The rear end of a 20 t cart overhangs its steered axle, and the inner wall of each main beam there has to carry the deck. Measured from the cart's mid-length, it starts at a heavy cross plate at 2080 mm and ends at the end wall at 2965; above the floor, the deck's underside is at 638. The beam's bottom flange, 15 mm thick, has its underside at 240 as far as 2370, then rises by 100 toward the end wall. A cross channel, 200 mm high, butts against it under the deck at 2450. A cable pipe of 33.7 mm passes through at 2890, height 575. A foot of the load, 49 kN, may stand over the beam with its middle at 2865, half of it on this wall. Make 80 a year.

This wall is a short cantilever, deepest where it meets the cross plate. I cut it from 12 mm S235 by laser and weld it in; the frame is painted afterwards.

It is 885 long. The lower edge runs at 230 mm to the kink at 2370, then climbs to 330 at the end wall, parallel to the flange. The flange so lies 10 mm above the edge, which leaves a ledge for its fillet weld.

Half a foot is 24.5 kN at 785 mm from the cross plate: 19 kN m. The 408 mm deep wall alone, without help from deck or flange, then sees 19.2e6 / (12 x 408² / 6) = 58 MPa. The taper costs little, since the moment falls toward the end.

The pipe gets a 35 mm hole, loose enough to slide through both walls of the beam.

The part in build123d (millimetres):

```python
"""Tail web."""

from build123d import *

HEIGHT = 650
DECK_T = 12
UNDER = HEIGHT - DECK_T
PLATE_T = 10  # end plates, skirts, ribs
END_X = 2975
INNER_X = END_X - PLATE_T
BEAM_LOW = 230
TAPER_X = 2370
TIP_LOW = 330
WEB_T = 12
CONDUIT_HOLE = 35
CORNER_X = 2890
CORNER_Z = 575
STEER_X = -1550
BOLSTER_AT, HEAVY_T = 520, 20  # from the steered axle
BOLSTER_BACK = STEER_X - BOLSTER_AT - HEAVY_T / 2


def holes(d, points):
    """Round holes in the current sketch."""
    with Locations(*points):
        Circle(d / 2, mode=Mode.SUBTRACT)


start = -BOLSTER_BACK

with BuildPart() as plate:
    with BuildSketch():
        Polygon((start, BEAM_LOW), (TAPER_X, BEAM_LOW), (INNER_X, TIP_LOW), (INNER_X, UNDER), (start, UNDER), align=None)
        holes(CONDUIT_HOLE, [(CORNER_X, CORNER_Z)])
    extrude(amount=WEB_T)

result = plate.part
```
